This part bolts a stepper motor to its machine and holds the front bearing. Datum: mounting face and shaft axis, distances rearward.

- Machine: NEMA 23 face, 57.2 mm square; 5.1 mm holes on a 47.14 mm square; pilot 38.1 mm, 1.6 mm forward, entering a sharp-edged bore.
- Bearing: 30 mm outside, from 1.5 to 10.5 mm. Its retaining ring needs a 31.4 mm groove from 0.3 to 1.6 mm.
- Stator stack: starts at 11.5 mm; octagon 56.4 mm over flats; 3.3 mm holes every 45° from level, at 25.46 mm radius. The diagonal four take M3 socket screws, heads 5.5 x 3 mm, which must stay below the mounting face.
- Coil ends and posts reach 8.3 mm forward of the stack, outside 17 mm radius. The coils' insulator has an octagonal rim, 45 mm over flats, that stands up to 5 mm forward of the stack; the cap must pass over it. Resin fills the space.

The bearing seat must run true to the stator's teeth, across a 0.06 mm air gap. Loads: 115 N on the bearing, 150 N on the ring. 20,000 a year.

The seat must be true to the teeth, so I don't finish it on the loose part. The cap goes on with a rough bore, and the 30.01 mm bore and its groove are cut through cap and stator together after the resin has set.

That suits an A380 die casting, with 1.5° of draft outside and 3° inside. Two cast pegs, 3.1 mm across, sit in the level stack holes and hold the cap in register until then.

The floor is 2.8 mm thick, which leaves 8.7 mm for the 8.3 mm posts. Screw heads need counterbores 3.3 mm deep, deeper than the floor. Pads of 1.7 mm inside leave at least 1.2 mm of metal behind each.

The bearing hub has a wall of 1.5 mm at its end and stops 0.7 mm short of the stack. The outer wall is 2 mm at the rim. A 0.6 x 0.2 mm undercut at the pilot's root lets the face seat on a sharp-edged bore.

The part in CadQuery (millimetres):

```python
"""Front cap."""

import math
import cadquery as cq

FLANGE, FLANGE_T, FLANGE_R = 57.2, 4.8, 3
MOUNT_SQUARE, MOUNT_HOLE = 47.14, 5.1
PILOT_D, PILOT_H = 38.1, 1.6
UNDERCUT_W, UNDERCUT_H = 0.6, 0.2  # at the pilot's root, so that the flange seats on a sharp-edged bore
BODY, BODY_R = 56.4, 1.5  # over the flats of the octagon; its corners
FRONT_CAP_L, STACK_L = 11.5, 52
BORE = 30.01
EDGE = 0.3  # lead-in on bores and pilot
SCREW_SQUARE = 36
SCREW_CIRCLE = SCREW_SQUARE / math.sqrt(2)
SCREW_HOLE = 3.3
COUNTERBORE_D, COUNTERBORE_L = 6, 3.3
SCREW_PAD_D, SCREW_PAD_H = 8.4, 1.7  # inside the front cap, under each counterbore
OUTSIDE_DRAFT, INSIDE_DRAFT = 1.5, 3
CAP_WALL, CAP_FLOOR, CAP_FILLET = 2, 2.8, 0.8
BOSS_R, CHAMBER_R = 2.55, 2  # round each screw and peg; they lead the cap over the insulator's rim
PEG_D, PEG_L, PEG_LEAD_IN = 3.1, 2.5, 0.5  # two cast pegs centre and clock a cap in the stack's spare bolt holes, with 0.1 of play
PEGS = [(side * SCREW_CIRCLE, 0) for side in (1, -1)]
HUB_D, RESIN_RING = 33, 0.7  # the bearing hub stops short of the stack
SHEET = 0.5
POLES = 8
POLE_ANGLE = 360 / POLES
SECTION_SHEETS = 22  # the packs are gauged and matched, so that the rotor's length holds within 0.3
SECTION_L = SECTION_SHEETS * SHEET
MAGNET_T = 3
SPACER_T = 1
ROTOR_L = 4 * SECTION_L + 2 * MAGNET_T + SPACER_T
ROTOR_AT = FRONT_CAP_L + (STACK_L - ROTOR_L) / 2
COLLAR_T = 1.5
BEARING_W = 9
COLLAR_AT = ROTOR_AT - COLLAR_T
FRONT_BEARING_AT = COLLAR_AT - BEARING_W
RING_T = 1.2
RING_GROOVE_D, RING_GROOVE_W = 31.4, 1.3
FRONT_GROOVE_AT = FRONT_BEARING_AT - RING_T  # the ring bears on the outer wall of its groove


def slope(degrees):
    return math.tan(math.radians(degrees))


def turned(point, degrees):
    c, s = math.cos(math.radians(degrees)), math.sin(math.radians(degrees))
    return (point[0] * c - point[1] * s, point[0] * s + point[1] * c)


def octagon(flats):
    corners = [turned((flats / 2, flats / 2 * slope(POLE_ANGLE / 2)), k * POLE_ANGLE) for k in range(POLES)]
    return cq.Sketch().polygon(corners + corners[:1])


def screw_places():
    return [turned((SCREW_CIRCLE, 0), 45 + 90 * k) for k in range(4)]


def chamber():
    """The room for the end turns, from a cap's rim at z = 0 up to its floor, which has pads behind its holes."""
    depth = FRONT_CAP_L - CAP_FLOOR
    mouth = (
        octagon(BODY - 2 * CAP_WALL)
        .push(screw_places() + PEGS)
        .circle(BOSS_R, mode="s")
        .reset()
        .clean()
        .vertices()
        .fillet(CHAMBER_R)
    )
    length = depth - RESIN_RING
    hub = cq.Solid.makeCone(
        HUB_D / 2, HUB_D / 2 + length * slope(INSIDE_DRAFT), length, pnt=cq.Vector(0, 0, RESIN_RING)
    )
    pad = cq.Solid.makeCone(
        SCREW_PAD_D / 2,
        SCREW_PAD_D / 2 + SCREW_PAD_H * slope(2 * INSIDE_DRAFT),
        SCREW_PAD_H,
        pnt=cq.Vector(0, 0, depth - SCREW_PAD_H),
    )
    pads = cq.Workplane("XY").pushPoints(screw_places()).eachpoint(lambda at: pad.moved(at))
    return (
        cq.Workplane("XY")
        .placeSketch(mouth)
        .extrude(depth, taper=INSIDE_DRAFT)
        .cut(hub)
        .faces(">Z")
        .edges()
        .fillet(CAP_FILLET)
        .cut(pads)
    )


def cap_pegs():
    """They stand on the cap's rim."""
    cone = cq.Solid.makeCone(
        PEG_D / 2, PEG_D / 2 - PEG_L * slope(OUTSIDE_DRAFT), PEG_L, pnt=cq.Vector(0, 0, FRONT_CAP_L)
    )
    peg = cq.Workplane(obj=cone).edges(">Z").chamfer(PEG_LEAD_IN).val()
    return cq.Workplane("XY").pushPoints(PEGS).eachpoint(lambda at: peg.moved(at))


def stator_bore():
    """The bore of the potted stator as far as the cap's rim, with its lead-in and the groove for the front retaining ring."""
    r, g = BORE / 2, RING_GROOVE_D / 2
    return (
        cq.Workplane("XZ")
        .polyline([
            (0, -PILOT_H),
            (r + EDGE, -PILOT_H),
            (r, EDGE - PILOT_H),
            (r, FRONT_GROOVE_AT),
            (g, FRONT_GROOVE_AT),
            (g, FRONT_GROOVE_AT + RING_GROOVE_W),
            (r, FRONT_GROOVE_AT + RING_GROOVE_W),
            (r, FRONT_CAP_L),
            (0, FRONT_CAP_L),
        ])
        .close()
        .revolve(360, (0, 0, 0), (0, 1, 0))
    )


def front_cap_body():
    """Flange, neck, pilot, chamber and pegs."""
    neck_l = FRONT_CAP_L - FLANGE_T
    flange = cq.Sketch().rect(FLANGE, FLANGE).vertices().fillet(FLANGE_R)
    neck = (
        octagon(BODY + 2 * neck_l * slope(OUTSIDE_DRAFT))
        .vertices()
        .fillet(BODY_R + neck_l * slope(OUTSIDE_DRAFT))
    )
    room = chamber().rotate((0, 0, 0), (0, 1, 0), 180).translate((0, 0, FRONT_CAP_L))
    return (
        cq.Workplane("XY")
        .placeSketch(flange)
        .extrude(FLANGE_T, taper=OUTSIDE_DRAFT)
        .union(cq.Workplane("XY", origin=(0, 0, FLANGE_T)).placeSketch(neck).extrude(neck_l, taper=OUTSIDE_DRAFT))
        .union(cq.Workplane("XY").circle(PILOT_D / 2).extrude(-PILOT_H))
        .cut(room)
        .union(cap_pegs())
    )


def make_front_cap():
    root = PILOT_D / 2 - UNDERCUT_H
    profile = (
        cq.Sketch()
        .polygon([
            (root, 0),
            (root, UNDERCUT_H - UNDERCUT_W),
            (root + 2 * UNDERCUT_H, -UNDERCUT_W - UNDERCUT_H),
            (root + 2 * UNDERCUT_H, 0),
            (root, 0),
        ])
        .vertices("<X")
        .fillet(UNDERCUT_H)
    )
    undercut = cq.Workplane("XZ").placeSketch(profile).revolve(360, (0, 0, 0), (0, 1, 0))
    mount_holes = (
        cq.Workplane("XY").rarray(MOUNT_SQUARE, MOUNT_SQUARE, 2, 2).circle(MOUNT_HOLE / 2).extrude(FLANGE_T)
    )
    screw_holes = cq.Workplane("XY").pushPoints(screw_places()).circle(SCREW_HOLE / 2).extrude(FRONT_CAP_L)
    counterbores = cq.Workplane("XY").pushPoints(screw_places()).circle(COUNTERBORE_D / 2).extrude(COUNTERBORE_L)
    return (
        front_cap_body()
        .faces("<Z")
        .edges()
        .chamfer(EDGE)
        .cut(undercut)
        .cut(stator_bore())
        .cut(mount_holes)
        .cut(screw_holes)
        .cut(counterbores)
    )


result = make_front_cap()
```
